This plate closes the far side of a fishing reel, under the angler's palm. Heights run outward from its joint with the frame; angles run from the rod tip, upward positive.

- Frame: 68 mm outside, 59 mm bore, four M2 threads at radius 31.3 mm, at 0, 90, 180 and 270°.
- Spool shaft: 7.94 mm, on the axis. It slides 2.2 mm, its end reaching height 11.4, and must not turn. Its 2.5 × 14 mm cross pin moves between heights 6.8 and 9.0.
- Lock button: a 6 mm pin sliding between radii 14 and 19.5 mm at 160°. Its 18 × 14 mm head sits at height 11.8, its inner washer at 4.5.
- Detent: a 2.5 mm ball and a 2.4 × 4.3 mm spring under the head, 5.2 mm beside mid-path, toward larger angles.

A snag loads the pin with 522 N at height 0.3, toward smaller angles. Salt spray; low mass; 3,000 a year.

The plate has to locate the shaft, guide the lock and stay light. I mill it from 6061-T6 and anodise it black.

A 58.94 mm spigot centres it in the frame. An 8 mm socket carries the shaft, and a 17 × 2.6 mm slot across it takes the cross pin, which stops the shaft turning while it slides.

The lock's pad is 7.2 mm thick along the 6.1 mm slot. With the load 4.2 mm beyond the pad, the edge pressure peaks near 90 MPa, well under yield. The ball's bore leaves only 0.85 mm beside the slot, but away from where the locked pin bears. A shallow recess guides the button's head.

Elsewhere the floor is 2 mm thick, 0.9 mm at the rim. Four scallops take out more metal and leave the spigot as short arcs beside the screws. Inside corners of 4.2 mm suit a stout cutter. A 5 mm thick tail reaches about 48 mm below the axis.

The model, in CadQuery:

```python
"""Palm plate.

z = 0 is the middle of the spool, and outward is -z: the joint with the frame lies at z = -21.5, height h at z = -21.5 - h.
"""

from math import cos, radians, sin
import cadquery as cq


def polar(radius, angle):
    return radius * cos(radians(angle)), radius * sin(radians(angle))


BODY_R = 34
SEAM = 21.5
PALM_SCREWS = [polar(31.3, a) for a in (0, 90, 180, 270)]
SCREW_SEAT = 25.7
SPIGOT_D, SPIGOT_H, CAVITY_R = 58.94, 1.5, 28.2
BALL_D = 2.5
BALL_BORE = 2.6
DIMPLE_D = 2
DIMPLE_RISE = ((BALL_D / 2) ** 2 - (DIMPLE_D / 2) ** 2) ** 0.5  # the ball drops into a dimple in the button's head; its centre then lies this much higher in z than the dimple's edge
PALM_Z, PALM_FLOOR, PALM_PAD = -34, -32, -26
SCALLOPS, SCALLOP_Z = [(28.4, 6.2, a + 17, 56) for a in (0, 90, 180, 270)], -29.5  # for lightness
PALM = [(0, -SEAM), (2 * BODY_R, -SEAM), (2 * BODY_R, -30), (52, PALM_Z), (0, PALM_Z)]
TAIL, TAIL_R, TAIL_T = [(20, -26.5), (-20, -26.5), (0, -50.5)], 5, 5
SHAFT_SOCKET_D, SHAFT_SOCKET_Z, PIN_SLOT, PIN_SLOT_Z = 8, -32.9, (17, 2.6), -31.8
LOCK_ANGLE, LOCK_R, LOCK_TRAVEL, LOCK_SLOT = 160, 19.5, 5.5, 6.1
LOCK_MID, LOCK_RECESS, RECESS_Z = LOCK_R - LOCK_TRAVEL / 2, (23.8, 14.2, 3.1), -33.2  # it guides the button's head
LOCK_Z = RECESS_Z - 0.1
LOCK_BALL_Y, LOCK_BALL_Z, LOCK_SPRING = 5.2, LOCK_Z + DIMPLE_RISE, (0.35, 2.4, 4.3)  # wire, outside, fitted
LOCK_SPRING_END = LOCK_BALL_Z + BALL_D / 2 + LOCK_SPRING[2]


def level(z):
    return cq.Workplane("XY", origin=(0, 0, z))


def lock_level(z):
    """A workplane at a height, with x along the lock's travel."""
    return level(z).transformed(rotate=(0, 0, LOCK_ANGLE))


def arc_slot(radius, width, start, span):
    inner, outer = radius - width / 2, radius + width / 2
    mid, end = start + span / 2, start + span
    return (
        level(SCALLOP_Z)
        .moveTo(*polar(inner, start))
        .threePointArc(polar(inner, mid), polar(inner, end))
        .tangentArcPoint(polar(outer, end), relative=False)
        .threePointArc(polar(outer, mid), polar(outer, start))
        .tangentArcPoint(polar(inner, start), relative=False)
        .close()
        .extrude(-SCALLOP_Z)
    )


def palm_outline():
    tail = level(-SEAM).polyline(TAIL).close().extrude(-TAIL_T).edges("|Z and <Y").fillet(TAIL_R)
    return (
        level(-SEAM)
        .circle(BODY_R)
        .extrude(-TAIL_T)
        .union(tail)
        .edges("|Z")
        .edges(cq.selectors.BoxSelector((-BODY_R, -35, PALM_Z), (BODY_R, -20, 0)))
        .fillet(6)
    )


def palm_room():
    """The hollow round the pad that carries the shaft's socket and the lock."""
    pad = lock_level(PALM_FLOOR).center(15, 0).slot2D(30 + 15, 15).extrude(-PALM_FLOOR)
    return (
        level(PALM_FLOOR)
        .circle(CAVITY_R)
        .circle(10.3)
        .extrude(-PALM_FLOOR)
        .cut(pad)
        .edges("|Z")
        .edges(cq.selectors.BoxSelector((-BODY_R, -BODY_R, PALM_Z), (0, BODY_R, 0)))
        .fillet(4.2)
    )


def lock_recess():
    length, width, radius = LOCK_RECESS
    return (
        lock_level(PALM_Z)
        .center(LOCK_MID, 0)
        .rect(length, width)
        .extrude(RECESS_Z - PALM_Z)
        .edges("|Z")
        .fillet(radius)
    )


plate = (
    cq.Workplane("XZ")
    .polyline([(d / 2, z) for d, z in PALM])
    .close()
    .revolve(360, (0, 0, 0), (0, 1, 0))
    .union(palm_outline())
    .union(level(-SEAM).circle(SPIGOT_D / 2).extrude(SPIGOT_H))
    .cut(level(PALM_PAD).circle(CAVITY_R).extrude(-PALM_PAD))
    .cut(palm_room())
)
for scallop in SCALLOPS:
    plate = plate.cut(arc_slot(*scallop))

plate = (
    plate
    .cut(level(SHAFT_SOCKET_Z).circle(SHAFT_SOCKET_D / 2).extrude(-SHAFT_SOCKET_Z))
    .cut(lock_level(PIN_SLOT_Z).slot2D(*PIN_SLOT, 90).extrude(-PIN_SLOT_Z))
    .cut(lock_level(PALM_Z).center(LOCK_MID, 0).slot2D(LOCK_TRAVEL + LOCK_SLOT, LOCK_SLOT).extrude(-PALM_Z))
    .cut(lock_recess())
    .cut(lock_level(PALM_Z).center(LOCK_MID, LOCK_BALL_Y).circle(BALL_BORE / 2).extrude(LOCK_SPRING_END - PALM_Z))
    .cut(level(PALM_Z).pushPoints(PALM_SCREWS).circle(4 / 2).extrude(-SCREW_SEAT - PALM_Z))
    .cut(level(-SCREW_SEAT).pushPoints(PALM_SCREWS).circle(2.2 / 2).extrude(SCREW_SEAT - SEAM))
)

result = plate
```
